The inverter module on a centrifuge's main board loses 4 W and needs a cooler. Let it warm by no more than about 30 K above the air around it, which moves only slowly there.

Take the centre of the module's top face as datum. The module is 44.4 × 22 mm and 5.4 mm thick. Two M3 × 10 screws come up through it from below, 20 mm either side of the centre along its length. Thermal paste goes between the faces. The module's leads leave its long sides and run 3.2 mm below the datum, at mains potential, so nothing may reach down towards them.

The underside of the chamber bowl is 33 mm above the datum. The cooler hangs on the module alone, and module and cooler are screwed together before they go on the board.

One per machine, 3,000 a year.

Slow air carries off roughly 9 W/m²K, so 4 W at 30 K needs about 0.015 m² of surface on a module only 44 mm long. Fins provide it. An extruded bar in 6063-T6 gives them at one constant section, and each cooler is then just sawn off, drilled, tapped and anodised black.

The piece is 48 × 40 mm and 24 mm high, with six fins 1.6 mm thick and 20 mm tall. Without the underside, its surface is 0.0145 m², which gives 4 / (9 × 0.0145) = 31 K. The fins stand 6 mm apart, and 9 mm stays free under the bowl.

The base overhangs the module by 9 mm on each long side. Its underside is flat throughout, so it keeps the full 3.2 mm from the leads.

At 4 mm the base gives the M3 screws eight turns of thread. Their holes lie in the middle channel between two fins, where the screw ends can come through by 0.6 mm without touching anything.

The part in OpenSCAD (millimetres):

```openscad
// Heat sink. Screwed to the inverter module with thermal paste; its 4 W warm it by 30 K.

$fn = 96;

module_screws = [[-20, 0], [20, 0]];
sink = [48, 40, 24];
sink_base = 4;
fin_t = 1.6;
fins = 6;
eps = 0.01;

// Round holes from z = 0 upwards.
module bore(places, d, depth) {
    for (p = places)
        translate([p[0], p[1], -eps])
            cylinder(d = d, h = depth + 2 * eps);
}

module sink_section() {
    w = sink[1] / 2;
    pitch = (sink[1] - fin_t) / (fins - 1);

    translate([-w, 0])
        square([sink[1], sink_base]);
    for (k = [0 : fins - 1])
        translate([-w + k * pitch, 0])
            square([fin_t, sink[2]]);
}

difference() {
    rotate([90, 0, 90])
        linear_extrude(height = sink[0], center = true)
            sink_section();
    bore(module_screws, 3, sink_base);
}
```
